Splashes and dust must stay out of the rear chamber of a servo motor, where a flat metal cover closes on a metal ledge with 1.2 mm left between them once its screws are tight; this ring fills that gap. The ledge is 1.5 mm wide and lies between two outlines, each a square with its corners cut back: outside 53.9 mm wide with 34.9 mm arms, inside 50.9 mm with 31.9 mm arms, and on that inner line the cover has a wall 0.8 mm high to lay the ring round. It stays with the cover when that is taken off, lives at up to about 90 °C, and is needed 20,000 times a year.

FKM keeps its spring at 90 °C. The ring is 1.6 mm high, so closing the gap to 1.2 mm squeezes it by 25%.

Rubber does not shrink in volume, so it needs somewhere to go. The section is 1.1 mm wide at the foot and narrows by 0.15 mm a side to a rounded crest. It fills about four fifths of the 1.5 × 1.2 mm space and can bulge into the rest.

The foot is flat, for bonding to the cover, and its inner edge follows the cover's wall, which also guides it round the cut-back corners. The crest has 0.3 mm radii and does the sealing on the ledge.

Pressed in a shut mould that parts at the flat foot, the ring leaves any flash at the glued side, not on the sealing bead. The taper is also the draft.

CAD program (build123d, mm):

```python
"""Cover seal. Its foot, at z = 0, is bonded to the cover."""

import math
from build123d import *

FRAME = 58
EDGE_R = 1
SHIELD_FLAT = 39
SHIELD_RELIEF_R = 2
TAIL_TAPER = 0.55
RIM = 1.3
COVER_PLAY = 0.3
SEAL_W, SEAL_T, SEAL_TAPER, SEAL_CORNER = 1.1, 1.6, 0.15, 1.8  # squeezed to 1.2, by 25%; it fills 80% of its gland


def cross(z, width, flat, relief_r, edge_r=EDGE_R):
    """The body's outline: a square with its four corners relieved."""
    with BuildSketch(Plane.XY.offset(z), mode=Mode.PRIVATE) as outline:
        Rectangle(width, flat)
        Rectangle(flat, width)
        inner, outer = outline.vertices().group_by(lambda v: round(math.hypot(v.X, v.Y), 3))
        fillet(inner, relief_r)
        fillet([v for v in outline.vertices() if max(abs(v.X), abs(v.Y)) > width / 2 - 0.01], edge_r)
    return outline.sketch


def shield_outline(z, inset, edge_r=EDGE_R):
    return cross(z, FRAME - 2 * inset, SHIELD_FLAT - 2 * inset, SHIELD_RELIEF_R + inset, edge_r)


COVER_INSET = TAIL_TAPER + RIM + 0.2 + COVER_PLAY
SEAL_INSET = COVER_INSET + 0.1


def seal_outline(z, inset):
    """So far inside the outer edge of the seal's foot."""
    return shield_outline(z, SEAL_INSET + inset, max(SEAL_CORNER - inset, 0.5))


with BuildPart() as seal:
    loft([seal_outline(0, 0), seal_outline(SEAL_T, SEAL_TAPER)], ruled=True)
    loft([seal_outline(0, SEAL_W), seal_outline(SEAL_T, SEAL_W - SEAL_TAPER)], ruled=True, mode=Mode.SUBTRACT)
    fillet(seal.edges().group_by(Axis.Z)[-1], 0.3)  # the bead that presses on the shield's ledge

result = seal.part
```
